An alternator on a mower's engine bed swings to tighten its belt, pushed by an M8 x 50 screw, and this piece is the fixed point that the screw works from. With the bed's top as datum, the screw lies level 16 mm above it and presses on an upright tab whose face is 20 mm away at mid-travel and moves 16 mm either way; a thin lock nut, 4 mm high, sits on the side of the screw's head. The push is 500 N at most, under steady engine vibration, and the yearly need is 500.

The lug is a small cantilever with a thread in it, so one thick plate serves both purposes. I cut it by laser from 8 mm S235, tap it M8, weld it upright on the bed and coat it with the deck. A thinner plate would need a weld nut to get the same length of thread.

Its foot sees 500 N × 16 mm = 8,000 N mm. With 24 mm of width that's 8,000 / (24 × 8² / 6) = 31 N/mm², which leaves plenty for vibration. The width also leaves 8 mm of metal at each side of the thread.

The thickness must not eat up the screw: 50 − 8 − 4 = 38 mm can stand out toward the tab, and the far end of its travel needs 20 + 16 = 36 mm. The plate is 28 mm high, and its upper corners are cut off by 5 mm.

The part in build123d (millimetres):

```python
"""Jack lug."""

from functools import cache
from build123d import *

JACK_Z = 16
JACK_T = 8


def holes(plane, points, d, reach=50):
    """Round holes, reach deep to both sides of the plane."""
    with Locations(*(plane.location * Pos(*p) for p in points)):
        Cylinder(d / 2, 2 * reach, mode=Mode.SUBTRACT)


def block(xs, ys, zs, r=0, about=None, mode=Mode.ADD):
    """A box between limits; r rounds its edges along one axis, or all of them."""
    box = Solid.make_box(xs[1] - xs[0], ys[1] - ys[0], zs[1] - zs[0], Plane((xs[0], ys[0], zs[0])))
    add(box.fillet(r, box.edges().filter_by(about) if about else box.edges()) if r else box, mode=mode)


def both(half):
    return -half, half


@cache
def make_jack_lug():
    with BuildPart() as part:
        block((-JACK_T, 0), both(12), (0, JACK_Z + 12))
        chamfer(part.edges().filter_by(Axis.X).group_by(Axis.Z)[-1], 5)
        holes(Plane.YZ, [(0, JACK_Z)], 8)  # M8
    return part.part


result = make_jack_lug()
```
